Close the front of an underwater motor so that torque gets out but no shaft does. z is measured from the mouth of the motor's can, toward the propeller.

The can is 48 mm outside and 42 in the bore, widened to 43.2 for the first 6.8 mm. Four radial M3 screws enter 4.5 mm inside its mouth. A 6900 bearing (10 x 22 x 6) sits at z 4 to 10. The shaft beyond it carries a magnet ring, 18 mm across, from z 30 to 50.

The propeller hub turns in the water outside, with a magnet ring of 26 mm bore at the same place, lined by a wall of 24.2 mm bore. It runs on a steel sleeve, 23.2 bore and 4 long, from z 25.5, and on an 8 mm axle to be pressed 11 mm deep into this part's tip at z 66.

Outside pressure is 1.5 MPa, peak torque 0.3 N m. 160 a year.

The wall between the magnets must be thin, tight and free of eddy currents, which rules out metal. I turn the part in one piece from acetal bar.

The thimble has a 19 mm bore and is 23 mm outside. That leaves 0.5 mm round the inner magnet and 1.5 mm inside the outer one, of which the hub's lining takes 0.9 mm and leaves a running gap of 0.6 mm. Its 2 mm wall carries 1.5 x 11.5 / 2 = 8.6 MPa. The bore ends at z 51, so 15 mm of solid tip remains for the axle, with a cross hole for a 3 mm pin that keeps it in.

A 14 mm spigot enters the can. It has one O-ring groove, and four M3 threads in its thicker root. The bearing seat is bored to 22.03 mm; a groove in it takes an O-ring, which stops the outer ring from creeping in the plastic.

The steel sleeve presses on a 23.3 mm seat, so the hub never rubs the pressure wall. Outside, a 32 mm radius leads the water from the can down to the hub.

The part in build123d (millimetres):

```python
"""Thruster cone. Shuts the can. The inner magnet turns dry in its thimble, the propeller wet outside it."""

import math
from typing import NamedTuple
from build123d import *

class Thread(NamedTuple):
    """A tapped hole, drilled three pitches deeper than its thread, or through that much metal."""

    d: float
    pitch: float
    depth: float
    through: float = 0

    @property
    def drilled(self):
        return self.through or self.depth + 3 * self.pitch


def at(point, normal, across=None):
    """A place on a face, with its z along the face's normal."""
    return Plane(origin=point, x_dir=across, z_dir=normal).location


def polar(radius, angle, centre=(0, 0)):
    return centre[0] + radius * math.cos(math.radians(angle)), centre[1] + radius * math.sin(math.radians(angle))


def radial(radius, z, angles):
    """Places round a cylinder about z."""
    return [at((*polar(radius, a), z), (*polar(1, a), 0), (0, 0, 1)) for a in angles]


FORE = (1, 0, 0)
STANDING = (Align.CENTER, Align.CENTER, Align.MIN)
PLUG_THREAD = Thread(3, 0.5, 7.3)
GLAND = 1.5
GROOVE_W = 2.65
SPIGOT_PLAY = 0.1
RELIEF, RELIEF_L, RAMP_L = 0.6, 6.8, 1.6  # the O-rings pass the screw holes unsqueezed in a wider mouth, and then go up a ramp of 20 degrees
CAN_D = 48
CAN_BORE = 42
CONE_BEARING = (10, 22, 6)
CONE_BEARING_Z = 4
SEAT_GROOVE = (24.4, 2)
SEAT_GROOVE_Z = 6
CONE_SPIGOT, CONE_GROOVE, CONE_NECK_Z, COLLAR_SCREW_Z = 14, 9.35, 25.5, -4.5
COLLAR_SCREW_ANGLES = (0, 90, 180, 270)
THIMBLE_D, THIMBLE_BORE, THIMBLE_FLOOR, THIMBLE_TIP = 23, 19, 51, 66
WEAR_SLEEVE, WEAR_SLEEVE_TIGHT = (23.2, 24.6, 4), 0.1  # the hub ring runs on this, so nothing rubs the thimble
AXLE_D = 8
AXLE_SHANK = 11
AXLE_PIN = (3, 20)


def half_section(*points):
    """A turned outline, as (radius, z)."""
    return Face(Wire.make_polygon([(r, 0, z) for r, z in points]))


def drill(d, depth):
    """A blind hole with its drill point, down from each current location."""
    add(Solid.revolve(half_section((0, 1), (d / 2, 1), (d / 2, -depth), (0, -depth - 0.3 * d)), 360, Axis.Z), mode=Mode.SUBTRACT)


def tap(thread):
    drill(thread.d - thread.pitch, thread.drilled)
    Hole(thread.d / 2, thread.depth)


def spigot(bore, z, length, grooves, screwed=True):
    """The outline of a sealing spigot from its flange at z, with O-ring grooves and a lead-in; one that takes screws fills the relief of its tube."""
    r, root = (bore - SPIGOT_PLAY) / 2, bore / 2 - GLAND
    start = [(r + RELIEF, z), (r + RELIEF, z + RELIEF_L - 0.1), (r, z + RELIEF_L + RAMP_L - 0.1)] if screwed else [(r, z)]
    seats = [p for g in grooves for p in ((r, z + g), (root, z + g), (root, z + g + GROOVE_W), (r, z + g + GROOVE_W))]
    return [*start, *seats, (r, z + length - 0.8), (r - 0.5, z + length)]


def spigot_root(bore):
    """The diameter in which a spigot's screws sit."""
    return bore - SPIGOT_PLAY + 2 * RELIEF


CONE_HOLES = radial(spigot_root(CAN_BORE) / 2, COLLAR_SCREW_Z, COLLAR_SCREW_ANGLES)
AXLE_PIN_Z = THIMBLE_TIP - AXLE_SHANK / 2

seat, shoulder = CONE_BEARING[1] / 2 + 0.015, CONE_BEARING_Z + CONE_BEARING[2] + 0.1
seal = [(r, -z) for r, z in spigot(CAN_BORE, 0, CONE_SPIGOT, [CONE_GROOVE])]
neck, sleeve, sleeve_end = (WEAR_SLEEVE[1] / 2, CONE_NECK_Z), (WEAR_SLEEVE[0] + WEAR_SLEEVE_TIGHT) / 2, CONE_NECK_Z + WEAR_SLEEVE[2]
with BuildPart() as cone:
    with BuildSketch(Plane.XZ):
        with BuildLine():
            Polyline(neck, (sleeve, CONE_NECK_Z), (sleeve, sleeve_end), (THIMBLE_D / 2, sleeve_end + 0.5), (THIMBLE_D / 2, THIMBLE_TIP - 1), (THIMBLE_D / 2 - 1, THIMBLE_TIP),
                     (0, THIMBLE_TIP), (0, THIMBLE_FLOOR), (THIMBLE_BORE / 2, THIMBLE_FLOOR), (THIMBLE_BORE / 2, shoulder), (seat, shoulder), (seat, 1 - CONE_SPIGOT), (seat + 0.6, -CONE_SPIGOT),
                     *reversed(seal), (CAN_D / 2, 0), (CAN_D / 2, 3))
            RadiusArc((CAN_D / 2, 3), neck, 32)
        make_face()
    revolve(axis=Axis.Z)
    with Locations((0, 0, SEAT_GROOVE_Z)):
        Cylinder(SEAT_GROOVE[0] / 2, SEAT_GROOVE[1], align=STANDING, mode=Mode.SUBTRACT)
    with Locations((0, 0, THIMBLE_TIP)):
        Hole(AXLE_D / 2, AXLE_SHANK + 0.5)
    with Locations(at((0, 0, AXLE_PIN_Z), FORE)):
        Hole((AXLE_PIN[0] - 0.1) / 2)
    with Locations(*CONE_HOLES):
        tap(PLUG_THREAD)

result = cone.part
```
